This plate is the back of a snow plow's mount: a loader's coupler lies flat on its rear face, which is 1,143 mm wide between two 12 mm side guides and 483 mm high, and takes the plow's 15 kN push through it. Measured down from the middle of the top edge, the rear carries a 45 degree lip rooted at 14 mm and a latch ledge rooted at 436 mm, both full width, while the front carries a rocking pin with a 40 mm spigot, 5 mm long, at 282 mm, loaded with 10 kN upward, plus guide bars 270 mm and hood sides 316 mm either side of centre. A shoe swings past the lower corners, so the lowest 30 mm must be open beyond 460 mm from the centreline; we need 1,000 a year, for salted slush.

The coupler backs this plate over most of its area, so it mainly has to join the other pieces and stay flat. I cut it by laser from 8 mm S355, which welds readily, and it is powder coated with the finished mount.

The width is 1,143 plus two guides of 12, so 1,167 mm, which lets the guides stand on the plate outside the coupler's face. The height is the rear face's 483 mm; the coupler itself is lower, as it sits between lip and ledge.

The lower corners are cut away 40 mm high, with a slope from 420 to 450 mm off centre. That clears the shoe and still leaves 7 mm of plate below the ledge's root for its weld.

The hole for the rocking pin is 40.3 mm. The spigot fills 5 of the 8 mm, so a plug weld in the remaining 3 mm can stay below the face that the coupler lies on. At 10 kN the spigot bears with 10,000 / (40 x 5) = 50 MPa.

CAD program (OpenSCAD, mm):

```openscad
// Mount plate.

$fn = 96;

GAP = 0.3;  // play of the rocking pin's spigot in its cut hole
FACE_W = 1143;
FACE_H = 483;
MOUNT_TOP = 702;
MOUNT_T = 8;
GUIDE_T = 12;
MOUNT_W = FACE_W + 2 * GUIDE_T;
NOTCH_X = 420;
NOTCH_H = 40;
ROCK_Z = 420;
ROCK_PIN_SEAT = 40;

// An outline from its right half.
function both_halves(points) =
    concat(points, [for (i = [len(points) - 1 : -1 : 0]) [-points[i][0], points[i][1]]]);

notch = [[NOTCH_X + 30, NOTCH_H - FACE_H], [NOTCH_X, -FACE_H]];  // clears the tripped shoe at full swing

module plate() {
    translate([0, MOUNT_T, 0])
        rotate([90, 0, 0])
            linear_extrude(height = MOUNT_T)
                difference() {
                    polygon(both_halves(concat(
                        [[MOUNT_W / 2, 0], [MOUNT_W / 2, NOTCH_H - FACE_H]],
                        notch
                    )));
                    translate([0, ROCK_Z - MOUNT_TOP])
                        circle(d = ROCK_PIN_SEAT + GAP);
                }
}

plate();
```
